The front hood of a cable stripping machine is taken off for service, and two of these parts on the cabinet's flat top each receive one of its screws. Taken from the line where the outer face of the hood's front meets the top, that face leans back by 11 degrees, its sheet is 1.52 mm thick, and an M5 x 10 screw passes square through it at a height of 22 mm; the machine's bed starts 34 mm behind the line, and a switch bracket stands 22 mm to one side of the screw. A hand pulling at the hood may load each part with 200 N at the screw, and 300 are needed a year.

The thread is used at every service and needs depth, so the lug is much thicker than the hood's sheet. Plate of 4.76 mm gives M5 about six turns.

The lug is a strip 30 mm wide with one fold. The upright leg leans with the hood, at 79 degrees to the foot, so the sheet lies flat on it and the screw does not bend it. The foot ends about 2.5 mm short of the bed, and the sides stay 7 mm clear of the switch bracket.

A pull of 200 N at 22 mm gives at most 200 x 22 / (30 x 4.76² / 6) = 39 MPa at the fold, well within mild steel.

The blank is laser-cut and folded. The hole is drilled and tapped only then, so that the fold's error does not shift it; it lies 8 mm clear of the bend. The lug is welded on and coated with the cabinet, its thread masked.

The part in build123d (millimetres):

```python
"""Hood lug."""

import math
from build123d import *

SHEET = 1.52
TAPPED_T = 4.76
TAPPED_R = 5
CAB_Z1 = 708
LEAN = 11
FRONT_SCREW_Z = 730
UP = (0, 0, 1)
BACK = (0, 1, 0)
RIGHT = (1, 0, 0)
ON = (Align.CENTER, Align.CENTER, Align.MIN)
TAN, COS, SIN = (f(math.radians(LEAN)) for f in (math.tan, math.cos, math.sin))


def facing(at, way, x=None):
    """A place whose z axis looks along way."""
    way = Vector(way).normalized()
    x = Vector(x or (BACK if abs(way.X) > 0.9 else RIGHT))
    return Plane(at, x_dir=x - way * x.dot(way), z_dir=way).location


def outline(*corners):
    """A sketch through corners (u, v), or (u, v, radius) where they are rounded."""
    with BuildSketch() as sketch:
        Polygon(*[c[:2] for c in corners], align=None)
        for u, v, radius in (c for c in corners if len(c) > 2):
            fillet(sketch.vertices().sort_by_distance((u, v, 0))[0], radius)
    return sketch.sketch


def folded(line, t, radii):
    """Section of folded sheet: line is one face, the metal lies to its left, radii are the inside ones."""
    points = [Vector(*p) for p in line]
    ways = [(b - a).normalized() for a, b in zip(points, points[1:])]
    lefts = [Vector(-w.Y, w.X) for w in ways]
    near, far = [line[0]], [tuple(points[0] + lefts[0] * t)[:2]]
    for p, a, b, r in zip(points[1:], lefts, lefts[1:], radii):
        q, outside = p + (a + b) * (t / (1 + a.dot(b))), a.cross(b).Z > 0
        near.append((p.X, p.Y, r + t * outside))
        far.append((q.X, q.Y, r + t * (not outside)))
    return outline(*near, line[-1], tuple(points[-1] + lefts[-1] * t)[:2], *far[::-1])


def prism(sketch, axis, start, end, mode=Mode.ADD):
    """Extrudes a sketch along x (drawn in y, z), y (drawn in x, z) or z."""
    plane, way = {"x": (Plane.YZ.offset(start), RIGHT), "y": (Plane.XZ.offset(-start), BACK), "z": (Plane.XY.offset(start), UP)}[axis]
    extrude(plane * sketch, amount=end - start, dir=way, mode=mode)


def rounds(points, way, d, length, mode=Mode.ADD):
    with Locations(*[facing(p, way) for p in points]):
        Cylinder(d / 2, length, align=ON, mode=mode)


def holes(points, way, d, depth):
    rounds(points, way, d, depth, Mode.SUBTRACT)


y = SHEET / COS
with BuildPart() as lug:
    prism(folded([(y + 32 * TAN, 32), (y, 0), (y + 30, 0)], TAPPED_T, [TAPPED_R]), "x", -15, 15)
    holes([((FRONT_SCREW_Z - CAB_Z1) * Vector(0, TAN, 1))], (0, COS, -SIN), 5, 8)

result = lug.part
```
